A lever with a locking tooth holds a drawout breaker in its cell. This part bears the lever's pivot and passes the force of racking into a steel rail.

- Datum: the pivot's axis, in the middle plane of the lever. The pivot is a shoulder screw of 7.96 mm diameter.
- The rail's top, 16.0 mm below the axis, bends down from 1 mm outboard of the middle plane.
- The lever is a channel, 15.8 mm wide inside, which straddles this part and rocks 10°. Its ceiling is 20 mm above the axis.
- A bracket's foot lies on the rail, centred under the pivot. It is 28 mm long, 2.66 mm high, and ends at the bend.
- The tooth begins 29 mm in front of the axis, and a spring 34 mm behind it.
- Load: up to 2.3 kN at the pivot, along the rail, either way.
- 400 a year, for indoor use.

This block has to stand where a bracket's foot already lies, so it is shaped as a bridge. Two feet, each 10 mm long, stand on the rail on either side of an arch 30 mm wide and 3.7 mm high. The arch clears the bracket's foot by 1 mm at each end and above.

The push acts 16 mm above the rail and tries to tip the block. With the feet's centres 40 mm apart, each takes 2,300 × 16/40 = 920 N up or down. The 50 mm overall length still leaves 4 mm to the tooth.

Plate of 12.7 mm gives the pivot a long bearing, 2,300/(7.96 × 12.7) = 23 MPa on average, and leaves 1.5 mm to each wall of the lever. The bore is 8.1 mm, drilled in a jig after the outline is laser-cut. Its outer edge overhangs the rail's bend, which leaves a groove for the weld. Mild steel welds readily.

CAD program (OpenSCAD, mm):

```openscad
// Release block. Stands inside the lever, astride the cheek's foot, and takes the force of racking from the pivot

$fn = 96;

GA12 = 2.66;
GA11 = 3.04;
PLATE_8 = 12.7;
DECK_Z = 291;
RAIL_T = GA11;
RAIL_TOP = DECK_Z + RAIL_T;
RELEASE_PIVOT = [-252, 310];
CHEEK_HALF = 14;

function unit(v) = v / norm(v);
function xy(p) = [p[0], p[1]];

// The points of one corner, rounded to the radius r
function corner(before, p, after, r) =
    r == 0 ? [p] :
    let (
        a = unit(before - p),
        b = unit(after - p),
        bend = acos(a * b) / 2,
        centre = p + unit(a + b) * r / sin(bend),
        start = p + a * r / tan(bend) - centre,
        from = atan2(start[1], start[0]),
        turn = sign(cross(-a, b)) * (180 - 2 * bend),
        steps = ceil($fn * abs(turn) / 360)
    )
    [for (i = [0 : steps]) centre + r * [cos(from + turn * i / steps), sin(from + turn * i / steps)]];

// A closed outline; a point's third value is the radius of that corner.
module outline(points) {
    n = len(points);
    polygon([
        for (i = [0 : n - 1])
            each corner(xy(points[(i + n - 1) % n]), xy(points[i]), xy(points[(i + 1) % n]), points[i][2])
    ]);
}

low = RAIL_TOP - RELEASE_PIVOT[1];
arch = CHEEK_HALF + 1;
half = [
    [arch, low + GA12 + 1, 1.5],
    [arch, low, 0],
    [arch + 10, low, 0],
    [arch + 10, low + 8, 3],
    [8, 10, 6]
];

rotate([90, 0, 90])
    linear_extrude(PLATE_8, center = true)
        difference() {
            outline(concat(half, [for (i = [len(half) - 1 : -1 : 0]) [-half[i][0], half[i][1], half[i][2]]]));
            circle(d = 8.1);
        }
```
